When the wearer's leg turns in or out, a spring should bring the hip's rotating head back to the middle. This part is the foot between spring and head.

It presses on a greased aluminium flat, 20 mm wide, which ends 8 mm below the plunger's axis. The head turns 10° each way about an upright axis 12.5 mm behind the flat. A fixed guide faces the flat 17.5 mm away. Between them sits a coil spring, 13 mm outside and 9.4 mm inside, which needs 14.5 mm of length at rest and then pushes with 105 N. The part also carries a hardened guide pin, 6 mm by 60 mm, which runs in the guide's bushes; the pin must not touch the flat.

We want at least 0.7 Nm of centring torque. Ten a year, for dry indoor use.

The torque comes from the foot's rim: as the head turns, the flat bears on one edge. 0.7 Nm at 105 N needs a radius of 6.7 mm, so the face is 14 mm across, which gives 0.74 Nm and still stays on the flat, 1 mm from its lower edge.

The flange is 3 mm thick, because 17.5 mm less the spring's 14.5 leaves just that. Behind it a 9.1 mm hub centres the spring with 0.3 mm of play. At full turn the plunger backs off about 1.4 mm, and the hub, which ends 9 mm from the face, stays clear of the guide.

The 5.97 mm bore holds the pin by a press fit over 8 mm, with the pin's end set 1 mm below the face. Brass C360 runs well against the greased aluminium flat and cuts freely: the piece is turned, reamed and parted off in one chucking, so face and bore are square.

The part in OpenSCAD (millimetres):

```openscad
// Plunger. Its greased face at z = 0 presses on the yaw head; the spring sits round its hub.

$fn = 96;

LEAD_IN = 0.3;
PRESS = 0.03;  // interference of bushes and shafts
PLUNGER_D = 14;
PLUNGER_FACE = 3;
PLUNGER_HUB = 6;
PLUNGER_PIN = [6, 60];
SPRING_D = 13;
SPRING_WIRE = 1.8;
PLUNGER_HUB_D = SPRING_D - 2 * SPRING_WIRE - 0.3;
eps = 0.01;

module plunger() {
    height = PLUNGER_FACE + PLUNGER_HUB;
    difference() {
        rotate_extrude()
            polygon([
                [0, 0],
                [PLUNGER_D / 2, 0],
                [PLUNGER_D / 2, PLUNGER_FACE],
                [PLUNGER_HUB_D / 2, PLUNGER_FACE],
                [PLUNGER_HUB_D / 2, height - LEAD_IN],
                [PLUNGER_HUB_D / 2 - LEAD_IN, height],
                [0, height]
            ]);
        translate([0, 0, -eps])
            cylinder(d = PLUNGER_PIN[0] - PRESS, h = height + 2 * eps);
    }
}

plunger();
```
